Four of these carry a 40 kg football table on an indoor floor, so 40,000 are needed a year. From the centre of the leg's level sole, 44 mm above the floor, three M8 bolts through the 15 mm side panel lie 259 mm inboard and 631 mm up, 259 and 568, and 187 and 568; a beam limits the height to 667 mm. An upright M10 stud enters the sole by 68 mm through a plate nut, 60 x 20 mm with a 12 mm barrel 10 mm long, whose 4.2 x 32 mm screws stand 22 mm either side. A cross panel meets the inner face, with 4.2 mm screws 198 and 338 mm up a line that leans 21° inboard. A leaning player loads the sole with 620 N, and a pulled rod pushes the foot sideways with 100 N at the floor.

The line of the cross panel's screws also runs up among the bolts, so the leg follows it: a straight board 700 mm long and 110 mm wide, leaning 21°, with both ends cut level.

It is routed from 25 mm MDF, rounded 2 mm at the edges and painted. Level with the lower bolts the load applies 620 N × 218 mm = 135 N m, which bends the board with only about 3 MPa. The thickness is needed at the sole, where it leaves 6.4 mm of board on each side of the hole for the plate nut's barrel.

The bolt holes are 8.2 mm, a close fit, so that the bolts locate the leg like dowels. The stud's hole is 10.2 mm wide and 78 mm deep. With 68 mm of stud in it, 100 N at the floor presses the board with about 1.2 MPa, so the plate's short screws don't take the sideways push alone. The sole's holes are bored in a jig, and the plate nut saves threading the board.

CAD program (CadQuery, mm):

```python
"""Leg. The origin is midway along the sole, on one face of the board; LEG_BOLTS count from the table's middle and the side panels' top edge."""

from math import cos, radians, sin, tan
import cadquery as cq

HEIGHT = 880
EDGE_R = 2
SCREW_HOLE = 4.5
SCREW_PILOT = 3
LEG_L, LEG_W, LEG_T, LEG_SPLAY = 700, 110, 25, 21
FOOT_X, LEG_LIFT = 575, 44
M8_HOLE = 8.2
LEG_BOLTS = [(316, -205), (316, -268), (388, -268)]
LEG_ON_SIDE = cq.Location((FOOT_X, LEG_LIFT - HEIGHT, 0), (0, 0, 1), 90 + LEG_SPLAY)
LEG_HOLES = [(LEG_ON_SIDE.inverse * cq.Location((x, y, 0))).toTuple()[0][:2] for x, y in LEG_BOLTS]
BARREL_D = 12
BARREL_L = 10
PLATE_SCREWS, PLATE_SCREW_L = [(-22, 0), (22, 0)], 32
CROSS_AT = 268
CROSS_SCREWS = (-70, 70)
STUD_D = 10
STUD_PLAY, STUD_DEPTH = 0.2, 78  # the stud runs far up a close hole in the leg, which takes a sideways push on the foot


def leg_outline():
    """x runs up the leg's centre line; both ends are cut level."""
    skew = LEG_W / 2 * tan(radians(LEG_SPLAY))
    return (
        cq.Workplane("XY")
        .polyline([(-skew, -LEG_W / 2), (LEG_L - skew, -LEG_W / 2), (LEG_L + skew, LEG_W / 2), (skew, LEG_W / 2)])
        .close()
    )


SPLAY = radians(LEG_SPLAY)
LEG_SOLE = cq.Plane(origin=(0, 0, -LEG_T / 2), xDir=(sin(SPLAY), cos(SPLAY), 0), normal=(-cos(SPLAY), sin(SPLAY), 0))
SOLE_HOLES = [([(0, 0)], BARREL_D + STUD_PLAY, BARREL_L + 1), ([(0, 0)], STUD_D + STUD_PLAY, STUD_DEPTH),
              (PLATE_SCREWS, SCREW_PILOT, PLATE_SCREW_L)]
LEG_SCREWS = [(CROSS_AT + at, 0) for at in CROSS_SCREWS]


def turned(*points):
    """A solid of revolution about z, from the (radius, height) corners of its section."""
    return cq.Workplane("XZ").polyline(points).close().revolve(360, (0, 0), (0, 1))


leg = (
    leg_outline()
    .extrude(-LEG_T)
    .edges("#Z")
    .fillet(EDGE_R)
)
for points, d in ((LEG_HOLES, M8_HOLE), (LEG_SCREWS, SCREW_HOLE)):
    leg = leg.cut(cq.Workplane("XY").pushPoints(points).circle(d / 2).extrude(-LEG_T))
for seats, d, depth in SOLE_HOLES:
    drill = turned((0, 0), (d / 2, 0), (d / 2, -depth), (0, -depth - 0.3 * d)).val()
    for x, y in seats:
        leg = leg.cut(cq.Workplane(obj=drill.moved(cq.Location(LEG_SOLE) * cq.Location((x, y, 0)))))

result = leg
```
